A lifting platform slides on four fixed posts, 24.92 mm in diameter. At each post we need a housing for the sliding bearings.

Take the milled land under the platform as datum. It has a round seat in it, 40 mm across and 8.5 deep, and M5 screws come down through it on a 51 mm circle. The bearings are flanged sintered bushes: 32 outside, 23.5 long under a flange of 39 × 3.5. With the lift down, the post's foot ends 119.5 below the datum, and the lower bush's flange should land on it as the stop.

An off-centre rack tilts the platform with 574 N m, shared by the four posts. The posts won't stand exactly where the platform's seats do, so each housing must find its own place before it is fixed. Warehouse dust is everywhere, and the bearings want regrease through an M6 nipple. Yearly need: 1,200.

Each post takes 574/4 = 143 N m, and the bush forces fall as the bushes move apart. I use all the height: the housing reaches 116 below the platform, and the lower bush's flange fills the last 3.5. The bush centres are then 100 apart and each sees about 1,435 N.

The housing is turned from heavy 6061 tube. The barrel and both bush seats are cut in one chucking, because the bushes must line up. With 40 outside and 32 inside, the stress under the flange is 143,000/3,710 = 39 MPa.

The 64 mm flange is 8 thick and has four M5 threads. Above it a 4 mm pilot of 39.6 enters the 40 mm seat. That 0.4 of float lets the housing settle on its post before the screws are tightened.

The 32 mm bore runs straight through, so the space between the bushes holds grease. The nipple's hole enters it at mid-length.

The model, in CadQuery:

```python
"""Guide bush. Holds a sintered bush at each end, far apart for the rack's tilting moment; the room between them is filled with grease."""

import cadquery as cq

LEAD_IN = 0.5
BUSH_D = 32
GUIDE_D = 40
GUIDE_L = 116
GUIDE_PILOT = 4
GUIDE_PCD = 51
GUIDE_FLANGE_D = 64
GUIDE_FLANGE_T = 8
GUIDE_FLOAT = 0.4

GUIDE_SECTION = [
    (BUSH_D / 2, -GUIDE_L),
    (GUIDE_D / 2, -GUIDE_L),
    (GUIDE_D / 2, -GUIDE_FLANGE_T),
    (GUIDE_FLANGE_D / 2, -GUIDE_FLANGE_T),
    (GUIDE_FLANGE_D / 2, 0),
    ((GUIDE_D - GUIDE_FLOAT) / 2, 0),
    ((GUIDE_D - GUIDE_FLOAT) / 2, GUIDE_PILOT),
    (BUSH_D / 2, GUIDE_PILOT),
]

# Every outer corner is chamfered: both ends, then the flange rims
bush = (
    cq.Workplane("XZ")
    .polyline(GUIDE_SECTION)
    .close()
    .revolve(360, (0, 0, 0), (0, 1, 0))
    .faces("<Z or >Z")
    .edges()
    .chamfer(LEAD_IN)
    .edges(cq.selectors.RadiusNthSelector(-1))
    .chamfer(LEAD_IN)
)

# Flange screws
bush = (
    bush.copyWorkplane(cq.Workplane("XY"))
    .polarArray(GUIDE_PCD / 2, 45, 360, 4)
    .circle(5 / 2)
    .cutThruAll()
)

# Grease hole, through one wall only
bush = (
    bush.copyWorkplane(cq.Workplane("YZ", origin=(GUIDE_D / 2, 0, -GUIDE_L / 2)))
    .circle(6 / 2)
    .cutBlind(-GUIDE_D / 2)
)

result = bush
```
